Background: in a planetary gearbox, this part gathers the push of three planet pins and turns the output shaft.

Requirements:
- Shaft end: 18.04 mm diameter, 8 mm long up to a 24 mm shoulder.
- Three pins with 6.03 mm ends, 5 mm long, on a radius of 19.2 mm, 120° apart. They must stand parallel to the shaft and stay fixed.
- A 14 mm thrust washer around each pin runs against this part's face.
- It turns in a housing bore of 56 mm at 955 rpm, in grease.
- Torque: 8.6 N m at peak, either direction.
- One for each gearbox, 3,000 a year.

A plain round plate does the job, so it is turned from C45 bar, with the three 6 mm pin holes drilled and reamed to position. The pins are an interference of 0.03 mm in them, and a small countersink on one face helps them start.

The outside is 53 mm. That backs the thrust washers almost to their edge, 26.2 mm from the axis, and clears the housing by 1.5 mm a side.

The plate is 8 mm thick, the full length of the shaft's seat. A long fit keeps the plate square and so the pins parallel. Its 18 mm bore is 0.04 mm under the shaft. Counting only the steel inside the pin holes, that presses with about 160 MPa and slips at 0.12 x 160 x π x 18² x 7 / 2 = 68 N m, eight times the peak. So there is no key or spline to cut.

The model, in FreeCAD:

```python
"""Planet carrier."""

import math
import FreeCAD as App
import Part
from FreeCAD import Vector

LEAD, SHAFT_EDGE = 0.5, 0.3  # lead-in chamfers
MODULE = 0.8
SUN_TEETH = 24
PLANET_TEETH = 24
PLANETS = 3
PLANET_R = MODULE * (SUN_TEETH + PLANET_TEETH) / 2
PIN_HOLE_D = 6
CARRIER_D = 53
CARRIER_T = 8
CARRIER_BORE = 18


def polar(radius, angle):
    return radius * math.cos(math.radians(angle)), radius * math.sin(math.radians(angle))


def circle_of(diameter, count, first=0):
    return [polar(diameter / 2, first + 360 * i / count) for i in range(count)]


PLANET_PINS = circle_of(2 * PLANET_R, PLANETS, 90)


def half_section(points):
    """Half of a turned section, from (diameter, z) corners."""
    corners = [Vector(d / 2, 0, z) for d, z in points]
    return Part.Face(Part.makePolygon(corners + corners[:1]))


def ring(outside, bore, height, chamfer=0):
    """A plain ring on z = 0, its edges chamfered if asked."""
    c = chamfer
    corners = [(bore + 2 * c, 0), (outside - 2 * c, 0), (outside, c), (outside, height - c), (outside - 2 * c, height), (bore + 2 * c, height), (bore, height - c), (bore, c)]
    section = half_section(corners if c else corners[::2])
    return section.revolve(Vector(0, 0, 0), Vector(0, 0, 1), 360)


thickness = CARRIER_T
bore = CARRIER_BORE

plate = ring(CARRIER_D, bore, thickness, LEAD)
for x, y in PLANET_PINS:
    plate = plate.cut(Part.makeCylinder(PIN_HOLE_D / 2, thickness, Vector(x, y, 0)))
    plate = plate.cut(Part.makeCone(PIN_HOLE_D / 2, PIN_HOLE_D / 2 + SHAFT_EDGE, SHAFT_EDGE, Vector(x, y, thickness - SHAFT_EDGE)))

result = plate
Part.show(result)
```
